- Carries a belt gear with its motor, about 3 kg, on the vertical side of a granite table.
- Datum: the table's side face for x (outward), its top for z, the gear's middle for y (along the side).
- The gear's flat underside lies at z = -139, from x = 81 to 147. It has M5 threads at y = ±60, x = 86 and 142, open downward.
- The stone has three M8 bushes at z = -181, y = -50, 0 and 50. Its lower edge is at z = -200.
- The belt pulls along y with up to 300 N, plus its preload, at x = 65 and z = -100.
- Dry, closed housing. The gear must come off without disturbing the stone's screws.
- Quantity: 250 a year.

A belt pull of 300 N, 65 mm out from the stone, tries to swing the gear round. Across the outer bushes, 100 mm apart, that is 300 x 65 / 100 = 195 N of tension per screw before preload. The belt also runs 81 mm above the screws, which puts 300 x 81 / 100 = 243 N up or down on each outer one, beside its 100 N share of the pull itself. M8 takes all of this easily.

One piece of 6 mm S235, cut by laser and bent once to an angle, does the job. No weld can pull the two faces out of square. The upper leg reaches 153 mm from the stone, a little past the gear. The other leg hangs down 58 mm and ends 3 mm above the stone's lower edge. Hanging it downward leaves the space round the gear free, and the M8 heads sit below the shelf, where a key reaches them from the side.

The weight, about 30 N at 150 mm, bends the 144 mm wide sheet with only 5 MPa. The inside bend radius is 9 mm. Four 5.5 mm holes take the gear's screws from below, so the gear comes off alone.

The model, in build123d:

```python
"""Drive shelf. The table's side face lies at x = 1189 and the gear's middle at y = 1268.8; z counts from the table's top."""

import math
from functools import cache
from build123d import *

TABLE_H = 850
TABLE_W = 1189
TABLE_T = 200
HOUSING_Z = (-TABLE_T, 265)
BEND_R = 2
CENTRES = 48.8
CASE = (160, 78, 66)
CASE_WALL = 10
BELT_OUT = 16
IDLER_OUT = 65
Y_BELT_Z, Y_PULLEYS, SHELF_T = -100, (45, 1220), 6
PITCH = {3: 0.5, 4: 0.7, 5: 0.8, 6: 1, 8: 1.25, 10: 1.5, 12: 1.75, 16: 2}
CLEARANCE = {3: 3.4, 4: 4.5, 5: 5.5, 6: 6.6, 8: 9, 10: 11, 12: 13.5}
COUNTERBORE = {3: 6.5, 4: 8.5, 5: 9.5, 6: 11, 8: 14.5, 10: 17.5, 12: 20}
CAP_HEAD = {3: (5.5, 2.5), 4: (7, 3), 5: (8.5, 4), 6: (10, 5), 8: (13, 6), 10: (16, 8), 12: (18, 10)}  # ISO 4762: head, key
HIGH = (Align.CENTER, Align.CENTER, Align.MAX)
UP = (0, 0, 1)
RIGHT = (1, 0, 0)
LEFT = (-1, 0, 0)
BACK = (0, 1, 0)
FRONT = (0, -1, 0)
BOTH = (-1, 1)


def middle(pair):
    return sum(pair) / 2


def span(pair):
    return pair[1] - pair[0]


def facing(point, way=UP, across=None):
    """A place whose z axis points that way."""
    return Plane(point, x_dir=across, z_dir=way).location


def post(d, z, mode=Mode.ADD):
    """A round bar on the z axis between two heights."""
    with Locations((0, 0, middle(z))):
        Cylinder(d / 2, abs(span(z)), mode=mode)


def holes(places, d, depth, start=0):
    """Holes that run down each place's z axis, from start below it."""
    with Locations(*places):
        post(d, (-start - depth, -start), Mode.SUBTRACT)


def blind_threads(places, d, depth, start=0):
    """Tapped holes, with the core drilled on for the tap's lead."""
    holes(places, d, depth, start)
    holes(places, round(d - PITCH[d], 1), depth + 2 * PITCH[d], start)


def cones(places, d, mode=Mode.SUBTRACT):
    """90 degree countersinks, d across at each place."""
    with Locations(*places):
        Cone(0, d / 2, d / 2, align=HIGH, mode=mode)


def thread(place, d, start, end, pitch=None, male=False):
    """A thread between two heights on a place's z axis."""
    ends = [[round(v, 3) for v in (place * Pos(0, 0, z)).position] for z in (start, end)]
    return {"male": male, "d": d, "pitch": pitch or PITCH[d], "from": ends[0], "to": ends[1]}


def beside(points, t):
    """The line that runs t to the left of another."""
    line = [Vector(p) for p in points]
    lefts = [Vector(UP).cross(b - a).normalized() for a, b in zip(line, line[1:])]
    return [p + (a + b) * (t / (1 + a.dot(b))) for p, a, b in zip(line, lefts[:1] + lefts, lefts + lefts[-1:])]


def strip(points, t, radius=BEND_R):
    """The section of bent sheet, t thick to the left of a line; radius is the inside one, or one for each bend."""
    line, other = [Vector(p) for p in points], beside(points, t)
    ways = [b - a for a, b in zip(line, line[1:])]
    radii = radius if isinstance(radius, tuple) else (radius,) * (len(line) - 2)
    outside = [a.cross(b).Z > 0 for a, b in zip(ways, ways[1:])]
    with BuildSketch() as section:
        with BuildLine():
            FilletPolyline(*line, radius=[r + t * out for r, out in zip(radii, outside)])
            FilletPolyline(*other, radius=[r + t * (not out) for r, out in zip(radii, outside)])
            Line(line[0], other[0])
            Line(line[-1], other[-1])
        make_face()
    return section.sketch


def outline(points, radius=0):
    """A closed figure; radius rounds every corner, or is a list with one for each."""
    radii = radius if isinstance(radius, (list, tuple)) else [radius] * len(points)
    with BuildSketch() as figure:
        Polygon(*points, align=None)
        for point, r in zip(points, radii):
            if r:
                fillet(figure.vertices().sort_by_distance(point)[0], r)
    return figure.sketch


def along_y(section, y, mode=Mode.ADD):
    """Extrudes a section drawn in x and z between two values of y."""
    extrude(Plane.XZ.offset(-y[0]) * section, amount=span(y), dir=BACK, mode=mode)


def along_z(section, z, mode=Mode.ADD):
    """Extrudes a plan between two heights."""
    extrude(Plane.XY.offset(z[0]) * section, amount=span(z), dir=UP, mode=mode)


def spin(points, mode=Mode.ADD):
    """Revolves a half section, given as radius and height, about z."""
    revolve(Plane.XZ * outline(points), axis=Axis.Z, mode=mode)


def hexagon(flats, z, mode=Mode.ADD):
    with BuildSketch() as figure:
        RegularPolygon(flats / 2, 6, major_radius=False)
    along_z(figure.sketch, z, mode)


class Screws:
    """Like screws: places point toward the heads, grip is what they clamp, and frames are where the pattern stands."""

    def __init__(self, standard, grip, places, *frames):
        self.standard, self.grip, self.places, self.frames = standard, grip, places, frames or (Pos(),)
        self.d, self.length = (float(v) for v in standard.split()[1].lstrip("M").split("x"))
        self.depth = self.length - grip + math.ceil(1.5 * PITCH.get(self.d, 1))

    def clearance(self, sunk=0):
        holes(self.places, CLEARANCE[round(self.d)], self.grip + 1, -0.5)
        if sunk:
            holes(self.places, COUNTERBORE[round(self.d)], sunk, -sunk)
        if self.standard.startswith("ISO10642"):
            cones(self.places, 2.24 * self.d)

    def tapped(self, through=0):
        if through:
            holes(self.places, self.d, through + 1, self.grip - 0.5)
        else:
            blind_threads(self.places, self.d, self.depth, self.grip)

    def through(self, sheet):
        """Clearance in the sheet that the nuts bear on."""
        holes(self.places, CLEARANCE[round(self.d)], sheet + 1, self.grip - 0.5)

    def nuts(self, sheet):
        return [place * Pos(0, 0, -self.grip - sheet) * OVER for place in self.everywhere()]

    def threads(self, depth=0):
        """The threads that these screws take in a bought part."""
        return [thread(place, self.d, -self.grip, -self.grip - (depth or self.depth)) for place in self.places]

    def inserts(self):
        holes(self.places, self.d, self.depth, self.grip)

    def part(self, keep):
        return Screws(self.standard, self.grip, [place for place in self.places if keep(place.position)])

    def moved(self, place):
        return Screws(self.standard, self.grip, [place * p for p in self.places])

    def seen_from(self, place):
        return self.moved(place.inverse())

    def everywhere(self):
        return [frame * place for frame in self.frames for place in self.places]

    def copies(self):
        return [place * make_screw(self.standard) for place in self.everywhere()]


TABLE = Pos(0, 0, TABLE_H)
OVER = Rot(0, 180, 0)
Y_BELT_X = TABLE_W + IDLER_OUT
Y_GEAR = facing((Y_BELT_X + BELT_OUT, Y_PULLEYS[1] + CENTRES, Y_BELT_Z), LEFT, FRONT)
SHELF_Z = Y_BELT_Z - CASE[1] / 2
SHELF_SCREWS = Screws("ISO4762 M8x20", SHELF_T, [facing((TABLE_W + SHELF_T, Y_GEAR.position.Y + y, SHELF_Z - 42), RIGHT) for y in (-50, 0, 50)], TABLE)
CASE_FEET = [facing((sx * 60, -CASE[1] / 2, z), FRONT) for sx in BOTH for z in (-CASE_WALL / 2, CASE_WALL / 2 - CASE[2])]
Y_GEAR_SCREWS = Screws("ISO4762 M5x16", SHELF_T, [Y_GEAR * foot * Pos(0, 0, SHELF_T) for foot in CASE_FEET], TABLE)


@cache
def make_screw(standard):
    kind, size = standard.split()
    d, length = (float(v) for v in size.lstrip("M").split("x"))
    with BuildPart() as p:
        post(d, (-length, 0))
        if kind == "ISO4762":
            post(CAP_HEAD[d][0], (0, d))
            hexagon(CAP_HEAD[d][1], (d / 2, d), Mode.SUBTRACT)
        elif kind == "ISO7380":
            r = min(0.95 * d, 7)
            spin([(0, 0), (r, 0), (r, 0.08 * d), (0.85 * r, 0.25 * d), (0.42 * r, 0.55 * d), (0, 0.55 * d)])
            hexagon(0.6 * d, (0.2 * d, d), Mode.SUBTRACT)
        elif kind == "ISO10642":
            cones([Pos()], 2.24 * d, Mode.ADD)
            hexagon(0.6 * d, (-0.4 * d, 0), Mode.SUBTRACT)
        elif kind == "ISO4026":
            hexagon(d / 2, (-0.4 * d, 0), Mode.SUBTRACT)
        elif kind == "ISO4017":
            hexagon(1.5 * d, (0, 0.625 * d))
        else:
            spin([(0, 0), (2.75, 0), (2.75, 1.3), (1.8, 2.4), (0, 2.4)])
    return p.part


y = Y_GEAR.position.Y
with BuildPart() as p:
    along_y(strip([(Y_GEAR.position.X + CASE[2] + 6, SHELF_Z), (TABLE_W, SHELF_Z), (TABLE_W, HOUSING_Z[0] + 3)], SHELF_T, 9), (y - 72, y + 72))
    SHELF_SCREWS.clearance()
    Y_GEAR_SCREWS.clearance()

result = p.part
```
